Two parallel rails form the outer arm of a launch cradle, which shuts round a folded antenna and swings open in orbit. Design one rail; two are needed, once. Origin on the hinge axis, x toward the tip axis, mm.

- Hinge: turns on a fixed 23.95 shaft.
- Stop: a fixed 8 mm pin, 30 from the hinge, moves from 180° to 97° as seen from the rail. The rail must stop at both ends.
- Tip: holds a 23.95 shaft at (835, 0).
- Cross tubes, 35 across, at (69, −73) and (766, −73).
- Bracing rods of 14 end on one rail's face at (127, −117) and (708, −117), and on the other's at (398, −203) and (437, −203). Both rails are to be the same.
- Shut, its inner edge lies on bolsters rounded to 492, centred at (417.5, 326.5).
- A tie pulls the tip with 0.5 kN per rail, in any direction in its plane.
- Vacuum; 6 g at launch.

The bolsters fix the inner edge at radius 492, so the rail is an arc 76 wide about a 530 centreline, which passes through both axes. It is routed from 30 mm 6061-T6 plate, which can be welded to the bracing rods.

Four windows, 40 wide, lighten it and miss every rod and tube. They leave 18 mm on each side. With the tie square to the chord, the worst window sees 500 × 638 / 24,700 = 13 MPa. Its two sides share the pull and also bend on their own, which adds 250 × 21 / 1,620 = 3 MPa. That makes 16 MPa, so there is plenty in hand even beside a weld.

A curved slot 8.9 wide takes the stop pin. In a 76 mm strip it would leave only 3.5 mm of metal outside it, so the hinge end swells to a radius of 62 and leaves 27.5.

The hinge bore is 24.1 to turn, and the tip bore 24.0, which leaves 0.05 for the glue that holds its shaft. Both are reamed in line after welding. The tip also has a boss of 45 mm radius, two rounded lugs and a 7.98 hole.

CAD program (OpenSCAD, mm):

```openscad
// Lower rail.

$fn = 96;

PRESS = 0.02;  // interference of a press fit
RAIL_CHORD = 835;
RAIL_R = 530;
RAIL_W = 76;
RAIL_T = 30;
RAIL_BOSS = 45;
RAIL_PAD = 75;
RAIL_PAD_W = 44;
RAIL_TONGUE = 60;
// each rail widens toward its hinge, over this share of its length
RAIL_ROOT = 62;
RAIL_FLARE = 0.16;
// shut, the arms go round the furled reflector and its mast
ARM_AIM = [222, 234];
ARM_SWING = [61, 83];
RUNG_D = 35;
RUNG_AT = 100;
PIVOT_D = 24;
STOP_D = 8;
STOP_R = 30;

RAIL_HALF = asin(RAIL_CHORD / 2 / RAIL_R);
RAIL_CENTRE = [RAIL_CHORD / 2, RAIL_R * cos(RAIL_HALF)];
RUNG_SHARE = asin(RUNG_AT / 2 / RAIL_R) / RAIL_HALF;

k = 1;
swing = ARM_SWING[k];
far = [RAIL_CHORD, 0];

function polar(radius, degrees, centre = [0, 0]) =
    centre + radius * [cos(degrees), sin(degrees)];

function rail_angle(share) = -90 + RAIL_HALF * (2 * share - 1);

// A point on the rail's arc: share 0 at its hinge, 1 at its far end.
function on_rail(share, out = 0) =
    polar(RAIL_R + out, rail_angle(share), RAIL_CENTRE);

// A round-ended slot of width w along an arc from angle a to angle b.
module slot_arc(radius, a, b, w, centre = [0, 0]) {
    n = ceil((b - a) / 0.5);
    m = $fn / 2;
    polygon([
        for (i = [0 : n]) polar(radius + w / 2, a + (b - a) * i / n, centre),
        for (i = [1 : m - 1]) polar(w / 2, b + 180 * i / m, polar(radius, b, centre)),
        for (i = [0 : n]) polar(radius - w / 2, b - (b - a) * i / n, centre),
        for (i = [1 : m - 1]) polar(w / 2, a + 180 + 180 * i / m, polar(radius, a, centre))
    ]);
}

module rail_slot(from, to, w) {
    slot_arc(RAIL_R, rail_angle(from), rail_angle(to), w, RAIL_CENTRE);
}

// Rounds the inner corners only.
module fillet_inner(r) {
    offset(r = -r) offset(delta = r) children();
}

module pad(reach, aim) {
    rotate(aim) hull() {
        circle(d = RAIL_PAD_W);
        translate([reach, 0]) circle(d = RAIL_PAD_W);
    }
}

module body() {
    fillet_inner(20) {
        rail_slot(0, 1, RAIL_W);
        translate(far) circle(RAIL_BOSS);
    }

    circle(RAIL_ROOT);
    polygon([
        polar(RAIL_ROOT, 80 - RAIL_HALF * (1 - RAIL_FLARE)),
        polar(RAIL_ROOT, -80 - RAIL_HALF * (1 - RAIL_FLARE)),
        on_rail(RAIL_FLARE, RAIL_W / 2),
        on_rail(RAIL_FLARE, -RAIL_W / 2)
    ]);

    translate(far) fillet_inner(6) {
        circle(RAIL_BOSS);
        pad(RAIL_PAD, -ARM_AIM[k]);
        pad(RAIL_TONGUE, 270 - ARM_AIM[k]);
    }
}

linear_extrude(RAIL_T)
    difference() {
        body();

        // lattice
        for (share = [0.285, 0.385, 0.615, 0.715])
            rail_slot(share - 0.022, share + 0.022, RAIL_W - 36);

        // stop slot
        slot_arc(STOP_R, 180 - (swing - 1), 180 - 1, STOP_D + 0.9);

        circle(PIVOT_D / 2 + 0.05);
        translate(far) circle(PIVOT_D / 2);
        translate(polar(STOP_R, 180 + ARM_AIM[1] - ARM_AIM[0], far))
            circle((STOP_D - PRESS) / 2);

        for (share = [RUNG_SHARE, 1 - RUNG_SHARE])
            translate(on_rail(share)) circle(RUNG_D / 2 + 0.1);
    }
```
